- Sheet for an eight-pole rotor in two stacks, each 58 mm long, peak torque 18 N m, 3,000 rpm.
- Shaft: 30 mm seat with two opposite keyways, 6 mm wide, floors at radius 13.
- Magnets: ferrite blocks 18 x 10 mm in section, eight a stack, standing radially between poles and magnetised across the 10 mm. They are bonded, but must stay in if the bond fails.
- Stator: 78 mm bore, 24 teeth. Cogging must be cancelled between the two stacks; the second stack may be turned over.
- As little flux as possible may leak past the magnets through the steel.
- 4,640,000 a year, from one die.

With 24 teeth and eight poles, cogging repeats every 15°, so the stacks must stand 7.5° apart. One sheet does it: the poles sit 3.75° off the tabs, and turning the second stack over doubles that.

M400-50A, 0.5 mm thick, is stamped in a progressive die. Every other magnet pocket is pierced a station later, which keeps the die strong at the narrow bridges.

Each pole hangs on the hub by a 0.8 mm bridge that saturates and so limits leakage. Spinning pulls it with about 10 MPa. Peak torque would bend it to about 100 MPa with no help from the bond, which the steel bears. Lips 7.5 mm apart keep the 10 mm magnets from flying out.

The outside is 76.6 mm, a gap of 0.7 mm, and each pole is crowned at 21 mm radius, so the gap opens to 2 mm at its lips. Two 5.9 mm tabs fit the keyways.

The model, in CadQuery:

```python
"""Rotor lamination. Its poles stand half the skew off its tabs, so that a stack which is turned over stands the whole skew off the other."""

import math
import cadquery as cq

SEAT_D = 30
KEYWAY_W = 6
KEYWAY_R = 13
POLES, ROTOR_D, CROWN_R = 8, 76.6, 21  # each pole's face is crowned: the air gap grows from 0.7 at its middle to 2 at its lips
SKEW = 7.5  # between the two stacks: half a slot pitch, so that their cogging cancels
ROTOR_BORE = SEAT_D + 0.03
ROTOR_HUB_R = 17
BRIDGE, POLE_ROOT, LIP_GAP, PUNCH_R = 0.8, 20, 7.5, 0.3  # each pole hangs on the hub by a bridge that saturates
TAB_W, TAB_R = KEYWAY_W - 0.1, KEYWAY_R + 0.4
MAGNET_T = 10
MAGNET_OUT = 35.2
BOND = 0.1
SHEET = 0.5


def polar(r, degrees):
    return r * math.cos(math.radians(degrees)), r * math.sin(math.radians(degrees))


def flipped(points):
    """Mirrored across the x axis."""
    return [(x, -y) for x, y in points]


def crowned_poles():
    """The rotor's outline, with a pole on +x."""
    half_pitch = 180 / POLES
    x, y = polar(ROTOR_D / 2 - CROWN_R, half_pitch)
    valley = x + math.sqrt(CROWN_R**2 - y**2)  # where neighbouring crowns meet
    outline = cq.Workplane("XY").moveTo(*polar(valley, -half_pitch))
    for i in range(POLES):
        middle = 2 * i * half_pitch
        outline = outline.threePointArc(polar(ROTOR_D / 2, middle), polar(valley, middle + half_pitch))
    return outline.close().extrude(SHEET)


def magnet_pocket():
    """On +x, between two poles: from the hub, along their bridges and flanks, and out between their lips."""
    c, s = polar(1, 180 / POLES)
    flank, lip, neck = MAGNET_T / 2 + BOND, MAGNET_OUT + BOND, BRIDGE / 2
    hub = math.sqrt(ROTOR_HUB_R**2 - neck**2)
    half = [*[(r * c + neck * s, r * s - neck * c) for r in (hub, POLE_ROOT)], ((POLE_ROOT - flank * s) / c, flank), (lip, flank), (lip, LIP_GAP / 2), (ROTOR_D / 2 + 1, LIP_GAP / 2)]
    points = flipped(half) + half[::-1]
    return (
        cq.Workplane("XY")
        .polyline(points)
        .threePointArc((ROTOR_HUB_R, 0), points[0])
        .close()
        .extrude(SHEET)
        .edges("|Z")
        .fillet(PUNCH_R)
    )


def keyed_bore():
    r, x = ROTOR_BORE / 2, TAB_W / 2
    y = math.sqrt(r**2 - x**2)
    return (
        cq.Workplane("XY")
        .moveTo(x, -y)
        .threePointArc((r, 0), (x, y))
        .lineTo(x, TAB_R)
        .lineTo(-x, TAB_R)
        .lineTo(-x, y)
        .threePointArc((-r, 0), (-x, -y))
        .lineTo(-x, -TAB_R)
        .lineTo(x, -TAB_R)
        .close()
        .extrude(SHEET)
        .edges("|Z")
        .filter(lambda e: abs(abs(e.Center().y) - TAB_R) < 0.001)
        .fillet(PUNCH_R)
    )


outline, pocket, bore = crowned_poles(), magnet_pocket(), keyed_bore()
lamination = outline.rotate((0, 0, 0), (0, 0, 1), SKEW / 2)
for i in range(POLES):
    lamination = lamination.cut(pocket.rotate((0, 0, 0), (0, 0, 1), SKEW / 2 + (2 * i + 1) * 180 / POLES))

result = lamination.cut(bore)
```
